- A thumb pushes this piece down to open a table clamp; a spring returns it. It carries the lower jaw.
- Datum: x from the post's inner face, y from the mid-plane, z from the post's underside, clamp shut.
- Guides: a flat wall at x 46.5, from z 132 up; a half-round collar of radius 10.9 about x 46.8, z 18 to 23; two pads at radius 11.05, 45° to either side, whose tops near z 120 must stop it after 55 mm.
- Spring: 8.5 across, axis x 51.1, from z 18 up to z 179, 15 to 37 N. It stands on a fixed tongue, 8.8 wide, that comes in from the wall's side and reaches x 55.4.
- Foot: fits round its lower end at z 6.5, with two 2.5 mm screws from below at (49.4, ±7.4), 8 mm deep.
- Loads: 100 N from the thumb; 35 N down on the jaw (on a 50 mm table top), up to 51 mm from the spring's axis.
- The cap beside it slopes 8° and is at z 184 there.
- 400,000 a year.

A fixed tongue has to reach the spring through 55 mm of travel, so the plunger is a channel open at the back. That also lets the spring's way be moulded without a long core. It is ABS, with one side core for the lower end and its screw holes.

The section is a half circle of 10.7 mm radius. Its flat back runs on the wall and keeps the jaw from swivelling. The outer wall is 1.7 mm thick, and two 1.2 mm ribs form a way 9.4 mm wide that keeps the long spring straight.

Near the top the section flares from 10.7 to 12.2 mm radius, which catches the pads at the end of the travel. The head slopes with the cap and lies about 1 mm below it. Below z 18 the side pockets stop, which leaves solid ends round the two 2 mm pilots.

The model, in CadQuery:

```python
"""Plunger."""

from math import cos, radians, sin, tan
import cadquery as cq

DRAFT = 0.5
LEAN = tan(radians(DRAFT))
PLAY = 0.3
RIB = 1.2
AXIS_X = 25.5
SEAM_Z, SLOPE = 182.5, 8  # the housing's sloping top, at the chamber's axis
OVER_Z = SEAM_Z + 10  # clear above it
CUT_X = 46.5
CAP_H = 4.5
TOP_ROUND = 1
STEM_X, STEM_R, HEAD_R = CUT_X + PLAY, 10.7, 12.2
FLARE_Z, RIM_Z, FLARE_R, HEAD_DROP = 175, 177.3, 1.5, 1  # the head lies a little under the cap
STEM_Z = 6.5
STEM_WALL = 1.7
STEM_BOSS_Z = 18
WAY_W, ABUTMENT_Z = 9.4, 179  # the spring's room
FOOT_SCREWS = [(49.4, 7.4), (49.4, -7.4)]
SCREW_L = 10
PILOT = 2
SEAM = cq.Plane(
    origin=(AXIS_X, 0, SEAM_Z),
    xDir=(cos(radians(SLOPE)), 0, -sin(radians(SLOPE))),
    normal=(sin(radians(SLOPE)), 0, cos(radians(SLOPE))),
)


def cored_hole(d, depth):
    """A blind hole up from z = 0, drafted about its middle."""
    return cq.Solid.makeCone(d / 2 + depth * LEAN * 0.6, d / 2 - depth * LEAN * 0.6, depth)


# the spring's way between two ribs, open at the back
side_y = WAY_W / 2 + RIB + STEM_R / 2
side_z = (STEM_BOSS_Z + ABUTMENT_Z) / 2
pockets = (
    cq.Workplane("YZ", origin=(STEM_X, 0, 0))
    .moveTo(0, ABUTMENT_Z / 2)
    .rect(WAY_W, ABUTMENT_Z)
    .pushPoints([(side_y, side_z), (-side_y, side_z)])
    .rect(STEM_R, ABUTMENT_Z - STEM_BOSS_Z)
    .extrude(STEM_R, taper=DRAFT)
    .intersect(
        cq.Workplane("XY", origin=(STEM_X, 0, 0)).circle(STEM_R - STEM_WALL).extrude(SEAM_Z)
    )
)

above = cq.Workplane(SEAM).workplane(offset=CAP_H - HEAD_DROP).rect(100, 100).extrude(20)
front = (
    cq.Workplane("YZ", origin=(STEM_X, 0, 0))
    .rect(4 * HEAD_R, 2 * OVER_Z)
    .extrude(2 * HEAD_R)
)
screw_holes = (
    cq.Workplane("XY", origin=(0, 0, STEM_Z))
    .pushPoints(FOOT_SCREWS)
    .eachpoint(lambda loc: cored_hole(PILOT, SCREW_L).moved(loc), True)
)

plunger = (
    cq.Workplane("XZ", origin=(STEM_X, 0, 0))
    .polyline([
        (0, STEM_Z), (STEM_R, STEM_Z), (STEM_R, FLARE_Z),
        (HEAD_R, RIM_Z), (HEAD_R, OVER_Z), (0, OVER_Z),
    ])
    .close()
    .revolve(360, (0, 0, 0), (0, 1, 0))
    .edges("%CIRCLE")
    .filter(lambda e: FLARE_Z - 1 < e.Center().z < RIM_Z + 1)
    .fillet(FLARE_R)
    .cut(above)
    .faces(">Z")
    .edges()
    .fillet(TOP_ROUND)
    .intersect(front)
    .cut(pockets)
    .cut(screw_holes)
)

result = plunger
```
